Half of the round cage that keeps fingers off a 3.7 kV grid and lets insects in. Datum: cage axis at its foot, z up, mm; this half fills 180 to 360°.

- The opposite half comes from the same mould and meets it at the 0 to 180° plane.
- Housing at z 219.5: spigot Ø130, 2 deep; 2.9 screws from above at radius 58.5, at 230 and 310°.
- Guard: top face at z −6.5, screws from below at radius 61.5, at 240 and 300°; its Ø130 rim rises to z 10.5, with a niche 6.8 wide round each screw boss.
- Bowl: lip Ø138.4, 10.5 high, with an L-slot from z 4.5 to 7.1 that locks at 270° and hangs the bowl.
- Live parts: out to radius 34, z 32 to 214; keep 10 away.
- A 12 mm finger at 20 N must not enter.
- Sun, rain, ultraviolet lamp.
- Yearly need: 200,000.

I mould it in black flame-retardant polypropylene and draw it sideways, because horizontal louvres would lock in an upright pull.

Fifteen louvres at 12.25 mm pitch taper from 3.8 mm inside to about 1.4 mm outside, which gives the draft. The gap at the inner edge is 8.4 mm, against a 12 mm finger. A middle rib, two side ribs at about 45° and the seam flanges keep each louvre's free span to about 55 mm, so a finger cannot easily spread them.

One seam has cups for two screw heads and a peg hole; the other has two bosses and a peg. Turned half round, the part therefore fits its own copy, and one mould serves.

A lug 5 mm wide and 2.2 mm high stands in the lower band to carry the bowl. The bosses for housing and guard are upright, across the pull, so slides from above and below form their holes and the gaps between them and the bands, which the sideways pull cannot clear.

The part in CadQuery (millimetres):

```python
"""Cage half."""

from math import cos, pi, radians, sin, tan
import cadquery as cq

WALL, DRAFT, CORE_SLOPE = 2.2, 1, 0.01
BOSS_D = 6.5
PILOT = 2.3
SMALL_BOSS, SMALL_PILOT, SMALL_CLEAR, SMALL_L = 4.6, 1.75, 2.6, 8  # ST2.2 tapping screws of seams and grid
LIP_R = 69.2
LIP_PLAY = 0.3
LEAD_IN = 0.7  # chamfer at the foot that leads the bowl's lip in
LUG_W = 5
LUG_H = 2.2
LUG_L = 2.2
LUG_PLAY = 0.2
SLOT_AT = 4.5
CAGE_H, LOW_BAND, HIGH_BAND = 219.5, 13.5, 205.5
FOOT_R, NECK_R, HEAD_R = 71.7, 65, 68.5
BELLY_R, BELLY_Z, WAIST_R, WAIST_Z = 72.5, 15, 63.5, 155
LOUVRES, FIRST_LOUVRE, LOUVRE_PITCH = 15, 24.5, 12.25
LOUVRE_W, LOUVRE_ROOT, LOUVRE_TIP, LOUVRE_EDGE = 10, 4, 1.3, 0.6
RIB_X, RIB_LEAN, RIB_T, RIB_ROOT = 50, 4, 2.6, (52, 20)  # root: where the middle and side ribs' draft starts
RIB_BACK, RIB_FRONT = 9.3, 4  # in from the louvres' edge
SEAM_T, SEAM_FRONT, SEAM_IN = 2.5, 1.5, 5
CUP_D, CUP_BORE, CUP_L, SEAM_SEAT = 6.6, 4.6, 5, 1.8  # the cups round the seam screws' heads
SEAM_SCREWS, PEG_Z, PEG_D = (18.5, 201), 116.5, 3
LOW_FLANGE_R, HIGH_FLANGE_R = 58, 54
GUARD_SCREW_R, CAGE_SCREW_R = 61.5, 58.5
CAGE_SCREW_AT = (50, 130, 230, 310)  # an oblong pattern, so the cage screws on only with its seams along the lamp
GUARD_SEAT = -6.5  # leaves room for a lamp of 225, the longest of IEC 60901
GUARD_SCREW_AT = (60, 120, 240, 300)  # an oblong pattern, so the guard cannot go on a quarter turn out
SPIGOT_R = 65
LUG_AT = SLOT_AT + LUG_PLAY + LUG_H / 2
LOUVRE_Z = [FIRST_LOUVRE + k * LOUVRE_PITCH for k in range(LOUVRES)]


def polar(r, angle):
    return r * cos(radians(angle)), r * sin(radians(angle))


GUARD_SCREWS = [polar(GUARD_SCREW_R, a) for a in GUARD_SCREW_AT]
CAGE_SCREWS = [polar(CAGE_SCREW_R, a) for a in CAGE_SCREW_AT]


def cage_r(z):
    """The louvres' outer radius, which swings from belly to waist."""
    return (BELLY_R + WAIST_R) / 2 + (BELLY_R - WAIST_R) / 2 * cos(pi * (z - BELLY_Z) / (WAIST_Z - BELLY_Z))


def cage_line(back):
    """The cage's outline between its bands, set back from the louvres' edges."""
    return [(cage_r(z) - back, z) for z in (LOW_BAND - 1, *LOUVRE_Z, HIGH_BAND + 1)]


def boss(height, depth, d=BOSS_D):
    """A drafted screw boss under its seat at z = 0."""
    return (
        cq.Workplane("XZ")
        .polyline([
            (PILOT / 2, 0),
            (d / 2, 0),
            (d / 2 + height * CORE_SLOPE, -height),
            (0, -height),
            (0, -depth),
            (PILOT / 2 - depth * CORE_SLOPE, -depth),
        ])
        .close()
        .revolve(360, (0, 0, 0), (0, 1, 0))
    )


def cage_ribs(front):
    """The half shell that ribs and seam flanges are cut from."""
    return (
        cq.Workplane("XZ")
        .polyline(cage_line(front) + cage_line(RIB_BACK)[::-1])
        .close()
        .revolve(180, (0, 0, 0), (0, -1, 0))
    )


bore, low, high = LIP_R + LIP_PLAY, LOW_BAND - 2.5, HIGH_BAND + WALL

blades = []
for side in (-1, 0, 1):
    x, y = side * RIB_X, -RIB_ROOT[abs(side)]
    length = BELLY_R / 2
    root = RIB_T / 2
    tip = root - length * tan(radians(DRAFT * 0.75))
    outline = cq.Wire.makePolygon(
        [
            cq.Vector(x - root, y, 0),
            cq.Vector(x - tip, y - length, 0),
            cq.Vector(x + tip, y - length, 0),
            cq.Vector(x + root, y, 0),
        ],
        close=True,
    )
    blades.append(cq.Solid.extrudeLinear(outline, [], cq.Vector(-side * RIB_LEAN, 0, CAGE_H)))
ribs = cq.Workplane(obj=cq.Compound.makeCompound(blades)).intersect(cage_ribs(RIB_FRONT))

seams = (
    cq.Workplane("XY")
    .box(2 * BELLY_R, 2 * SEAM_T, CAGE_H, centered=(True, True, False))
    .intersect(cage_ribs(SEAM_FRONT))
)

louvres = (
    cq.Sketch()
    .push([(cage_r(z), z) for z in LOUVRE_Z])
    .polygon([
        (0, -LOUVRE_TIP / 2),
        (0, LOUVRE_TIP / 2),
        (-LOUVRE_W, LOUVRE_ROOT / 2),
        (-LOUVRE_W, -LOUVRE_ROOT / 2),
        (0, -LOUVRE_TIP / 2),
    ])
    .reset()
    .vertices()
    .fillet(LOUVRE_EDGE)
)
low_band = (
    cq.Sketch()
    .polygon([
        (bore, 2 * LEAD_IN),
        (bore + LEAD_IN, 0),
        (FOOT_R, 0),
        (BELLY_R, LOW_BAND),
        (BELLY_R - RIB_BACK - 0.1, LOW_BAND + 1),
        (LOW_FLANGE_R, LOW_BAND + 0.3),
        (LOW_FLANGE_R, low + 1.4),
        (bore - 0.15, low),
        (bore, 2 * LEAD_IN),
    ])
    .vertices(">X or >>X[-2]")  # belly and foot
    .fillet(0.6)
)
high_band = (
    cq.Sketch()
    .polygon([
        (NECK_R, HIGH_BAND),
        (HEAD_R, CAGE_H),
        (SPIGOT_R + 0.6, CAGE_H),
        (NECK_R - WALL, high),
        (HIGH_FLANGE_R, high),
        (HIGH_FLANGE_R, HIGH_BAND - 0.6),
        (cage_r(HIGH_BAND) - RIB_BACK - 0.1, HIGH_BAND - 1),
        (NECK_R, HIGH_BAND),
    ])
    .vertices(">X or >>X[-3]")  # head and neck
    .fillet(0.6)
)
cage = (
    cq.Workplane("XZ")
    .placeSketch(louvres, low_band, high_band)
    .revolve(180, (0, 0, 0), (0, -1, 0))
    .union(ribs)
    .union(seams)
)

lug = (
    cq.Workplane("XZ", origin=(0, LUG_L - bore, LUG_AT))
    .rect(LUG_W, LUG_H)
    .extrude(LUG_L + 1)
    .edges("|Y")
    .fillet(0.4)
)
cage = cage.union(lug)

for x, y in CAGE_SCREWS[2:]:
    cage = cage.union(boss(CAGE_H - high + 0.5, CAGE_H - high - 1).translate((x, y, CAGE_H)))
for x, y in GUARD_SCREWS[2:]:
    cage = cage.union(
        boss(low + 1.5 - GUARD_SEAT, low + 1 - GUARD_SEAT, BOSS_D - 0.5)
        .rotate((0, 0, 0), (1, 0, 0), 180)
        .translate((x, y, GUARD_SEAT))
    )

# The right seam takes the screw heads and the other half's peg; the left has the bosses and the peg.
for z in SEAM_SCREWS:
    x = cage_r(z) - SEAM_IN
    cup = cq.Solid.makeCone(CUP_D / 2, CUP_D / 2 - 0.1, CUP_L, cq.Vector(x, 0, z), cq.Vector(0, -1, 0))
    cage = (
        cage.union(cup)
        .copyWorkplane(cq.Workplane("XZ", origin=(x, -CUP_L, z)))
        .cboreHole(SMALL_CLEAR, CUP_BORE, CUP_L - SEAM_SEAT, CUP_L)
    )
    seam_boss = cq.Solid.makeCone(
        SMALL_BOSS / 2 + 0.15, SMALL_BOSS / 2, SMALL_L + 0.5, cq.Vector(-x, 0, z), cq.Vector(0, -1, 0)
    )
    cage = (
        cage.union(seam_boss)
        .copyWorkplane(cq.Workplane("ZX", origin=(-x, 0, z)))
        .hole(SMALL_PILOT, SMALL_L - 1)
    )

peg_x = cage_r(PEG_Z) - SEAM_IN
peg = cq.Solid.makeCone(PEG_D / 2, PEG_D / 2 - 0.15, SEAM_T, cq.Vector(-peg_x, 0, PEG_Z), cq.Vector(0, 1, 0))
cage = (
    cage.copyWorkplane(cq.Workplane("ZX", origin=(peg_x, 0, PEG_Z)))
    .hole(PEG_D + 0.4, SEAM_T + 1)
    .union(peg)
)

result = cage
```
